In the hopper of a screw feeder a blade rises 40 mm through the heap and carries M2.5 x 8 screws up to a slotted track. Take x from the blade's middle plane toward the track, with y and z from the feeder's datum. Fixed walls stand at x ±3.8 and reach down to z 87 on the hopper's side and z 89 on the track's; the hopper's slope ends at z 96, which is the blade's lowest level. The track's side is at x 4.0 and its top at z 132, a wiper works on the track up to y 131, and the hopper ends at y 270. In front of the blade a sloping plate closes the gap between the walls; its lower end is at y 130.9 and reaches down to z 90.6. An air cylinder of 94 N lifts the blade by a strap at z 46 with M3 screws at y 173 and 197. Supply 200 a year.

The section is the same all along, so the blade is sawn from a bevelled 6061 strip, tapped in a jig and left bare.

It is 6 mm thick, which leaves 0.8 mm to either wall. A 2.5 mm shank can't get in there.

The top slopes 3 mm down toward the track. Screws therefore lean on the wall as they rise and roll off at the end. Lifted by 40 mm, the low edge stands at z 133, 1 mm above the track.

The blade is 50 mm high, from z 46 to 96. At the top of its stroke its foot is at z 86, still below both walls, so no screw can fall in under it.

It begins at y 132, behind the wiper, so that every screw it delivers has to pass the wiper. At the rear it stops 0.8 mm short of the hopper's end. Two M3 holes from below take the strap.

The model, in CadQuery:

```python
"""Lifter blade."""

import math
import cadquery as cq


def both(size, middle=0):
    return (middle - size, middle + size)


PITCH = {2: 0.4, 3: 0.5, 4: 0.7, 5: 0.8, 6: 1, 8: 1.25}
HOPPER_Y = (76, 270)
HOPPER_LOW = 96
BLADE_T = 6
BLADE_GAP, BLADE_FRONT = 0.8, 132  # the blade delivers only behind the wiper
BLADE_Z = 46
LIFTER_SCREWS = both(12, 185)


def drill_point(d):
    return d / 2 / math.tan(math.radians(59))


def tap(body, points, d, depth):
    """Tapped holes."""
    pitch = PITCH[d]
    core, drilled = d - pitch, depth + 3 * pitch
    cutter = (
        cq.Workplane("XZ")
        .polyline([
            (0, 0),
            (d / 2, 0),
            (d / 2, depth),
            (core / 2, depth),
            (core / 2, drilled),
            (0, drilled + drill_point(core)),
        ])
        .close()
        .revolve(360, (0, 0), (0, 1))
    )
    for place in points:
        body = body.cut(cutter.translate(place))
    return body


BLADE_BEVEL = 3

blade = (
    cq.Workplane("XZ", origin=(0, BLADE_FRONT, 0))
    .polyline([
        (-BLADE_T / 2, BLADE_Z),
        (BLADE_T / 2, BLADE_Z),
        (BLADE_T / 2, HOPPER_LOW - BLADE_BEVEL),
        (-BLADE_T / 2, HOPPER_LOW),
    ])
    .close()
    .extrude(-(HOPPER_Y[1] - BLADE_GAP - BLADE_FRONT))
)
blade = tap(blade, [(0, y, BLADE_Z) for y in LIFTER_SCREWS], 3, 8)

result = blade
```
